Base of a welded indoor robot, 1,825 kg laden. Datum: plate centre, x forward, y left, mm.
- Fits a ring wall, inside 1,486 x 1,162, corners cut by 100.5. The wall comes in two halves, which close on the plate's edge and are welded to it.
- Takes tabs 40 long: 8 thick at x ±350, ±640, y ±252; 12 thick at x ±282, y ±330, ±550; x -78, y ±200; x 20, 250, 600, y ±75.5. Also 20 x 12 at x -320, y ±416.4, ±513.6.
- Casters sweep radius 112 about ±570, ±425.
- Drive axle at x 0, 60 above the plate, dropping 17: wheel Ø200 at |y| 485 to 565, gearbox 100 square from |y| 358, its bolt heads from 350, with a Ø128 collar, motor Ø98 from |y| 198, arm 20 thick at |y| 465 back to x -175. The wheel comes out sideways, through a hatch in the wall.
- A jack enters 40 deep, 300 wide, at each end.
- Bolt heads Ø18 pass at ±625, ±280.
- Battery, trays and brackets take 26 M6 screws from above; four buffers take M8.
- 150 a year.

Nearly every hole in this plate is placed by a neighbour, so it is laser-cut in one go from 8 mm S355, and the profile also serves as the welding jig. The 28 tab slots have 0.3 mm a side, enough for cut edges to drop in and still locate.

Caster wells are 250 across, 13 mm a side more than the casters sweep. The wheel well is 224 long: with the axle 17 mm down, the tyre is 180 long at the plate's top, which leaves 22 at each end. Inboard of it the opening narrows in steps to 124 for the gearbox and 70 for the motor, so that no more floor is lost than each needs.

Bolt heads pass through 22 mm holes. The M6 and M8 threads are cut after welding, and 8 mm gives an M6 screw at least its own diameter of thread.

The part in CadQuery (millimetres):

```python
"""Floor plate."""

import math
import cadquery as cq

SIDES = (1, -1)  # left, right; front, rear
ROOT2 = math.sqrt(2)
PLAY = 0.3  # a side, round each tab
BODY_X = 752
BODY_Y = 590
COVER_T = 3
CHAMFER = 104
JACK_HALF = 150
WALL_X, WALL_Y = BODY_X - COVER_T, BODY_Y - COVER_T
FLOOR_T = 8
WALL_T = 6
WALL_R = 8
INNER_X = WALL_X - WALL_T
INNER_Y = WALL_Y - WALL_T
WELL_HALF = 112
WEB_T = 8
SPINE_Y = 248
BULKHEAD_X = 276
BULKHEAD_T = 12
JACK_DEEP = 40
TAB_L = 40
SPINE_TABS = (350, 640)
BULKHEAD_TABS = (330, 550)
KEEL_TABS = (20, 250, 600)
BEAM_X = -72
BEAM_T = 12
BEAM_TABS = (-200, 200)
KEEL_T = 12
CASTER_X = 570
CASTER_Y = 425
CASTER_WELL = 250
ARM_Y = 465
ARM_WELL = -215
PIVOT_X = -320
PIVOT_BUSH = (32, 22, 40, 3)
SLEEVE_L = 76
LUG_T = 12
SHIM = (35, 1.5)
END_PLAY = 0.1
LUG_Y = SLEEVE_L / 2 + PIVOT_BUSH[3] + END_PLAY + SHIM[1]
BUFFER_X = (140, -428)
SHAFT_X = 400
PIN_BUSH, FORK_PLAY = (20, 12, 26, 2), 1.5  # play a side for the lift screw's housing between its two keels
HOUSING_SIZE = (90, 132)
FORK_Y = HOUSING_SIZE[1] / 2 + PIN_BUSH[3] + FORK_PLAY
SWITCH_FOOT_SCREWS = [(SHAFT_X + s * 85, 96) for s in SIDES]
POST_X = 625
POST_Y = 280
BATTERY_X = -230
BATTERY_SIZE = (230, 400, 250)
STRAP_Y = 145
STRAP_SCREW = BATTERY_SIZE[0] / 2 + 17
TRAY_SCREW_IN = 10
TRAYS = {"Power tray": (-640, -410, -238, 238), "Left tray": (100, 640, 126, 238), "Right tray": (100, 640, -238, -90)}
GUIDE_X = (-112, 70)
LANE_Y = 216
GUIDE_SCREW = 16


def slab(width, height, radius, at=(0, 0)):
    return cq.Workplane("XY").center(*at).rect(width, height).extrude(FLOOR_T).edges("|Z").fillet(radius)


def span(x0, x1, y0, y1, radius):
    return slab(abs(x1 - x0), abs(y1 - y0), radius, ((x0 + x1) / 2, (y0 + y1) / 2))


def slots(points, width, height):
    return cq.Workplane("XY").pushPoints(points).rect(width + 2 * PLAY, height + 2 * PLAY).extrude(FLOOR_T)


def holes(points, d):
    return cq.Workplane("XY").pushPoints(points).circle(d / 2).extrude(FLOOR_T)


def octagon(x, y, cut):
    quarter = [(x, y - cut), (x - cut, y)]
    return [(i * a, j * b) for i, j in ((1, 1), (-1, 1), (-1, -1), (1, -1)) for a, b in quarter[::i * j]]


INNER_CHAMFER = CHAMFER - WALL_T * (2 - ROOT2)
STRAP_HOLES = [(BATTERY_X + i * STRAP_SCREW, j * STRAP_Y) for j in SIDES for i in SIDES]
GUIDE_HOLES = [(x + GUIDE_SCREW, s * LANE_Y + k * 13) for x in GUIDE_X for s in SIDES for k in SIDES]
BUFFERS = [(x, s * ARM_Y) for x in BUFFER_X for s in SIDES]
POSTS = [(i * POST_X, j * POST_Y) for i in SIDES for j in SIDES]


def tray_holes(name):
    x0, x1, y0, y1 = TRAYS[name]
    return [(x, y) for x in (x0 + TRAY_SCREW_IN, x1 - TRAY_SCREW_IN) for y in (y0 + TRAY_SCREW_IN, y1 - TRAY_SCREW_IN)]


HEAD_D = {3: 5.5, 4: 7, 5: 8.5, 6: 10, 8: 13, 10: 16, 12: 18, 14: 21, 16: 24}

part = (
    cq.Workplane("XY")
    .polyline(octagon(INNER_X, INNER_Y, INNER_CHAMFER))
    .close()
    .extrude(FLOOR_T)
    .edges("|Z")
    .fillet(WALL_R)
)
part = part.cut(holes([(i * CASTER_X, j * CASTER_Y) for i in SIDES for j in SIDES], CASTER_WELL))

for s in SIDES:  # the well for wheel, swing arm, gearbox and motor, and the room for a jack
    for x0, x1, y0, y1 in ((-WELL_HALF, WELL_HALF, ARM_Y - 30, WALL_Y + 20), (ARM_WELL, 0, ARM_Y - 14, ARM_Y + 14),
                           (-62, 62, 348, ARM_Y), (-35, 35, 185, ARM_Y)):
        part = part.cut(span(x0, x1, s * y0, s * y1, 8))
    part = part.cut(slab(2 * JACK_DEEP, 2 * JACK_HALF, 8, (s * INNER_X, 0)))

part = (
    part
    .cut(slots([(i * x, j * (SPINE_Y + WEB_T / 2)) for x in SPINE_TABS for i in SIDES for j in SIDES], TAB_L, WEB_T))
    .cut(slots([(i * (BULKHEAD_X + BULKHEAD_T / 2), j * y) for y in BULKHEAD_TABS for i in SIDES for j in SIDES],
               BULKHEAD_T, TAB_L))
    .cut(slots([(BEAM_X - BEAM_T / 2, y) for y in BEAM_TABS], BEAM_T, TAB_L))
    .cut(slots([(x, j * (FORK_Y + KEEL_T / 2)) for x in KEEL_TABS for j in SIDES], TAB_L, KEEL_T))
    .cut(slots([(PIVOT_X, j * ARM_Y + k * (LUG_Y + LUG_T / 2)) for j in SIDES for k in SIDES], TAB_L / 2, LUG_T))
    .cut(holes([p for name in TRAYS for p in tray_holes(name)] + STRAP_HOLES + GUIDE_HOLES + SWITCH_FOOT_SCREWS, 6))
    .cut(holes(BUFFERS, 8))
    .cut(holes(POSTS, HEAD_D[12] + 4))  # the post bolts go in through these
)

result = part
```
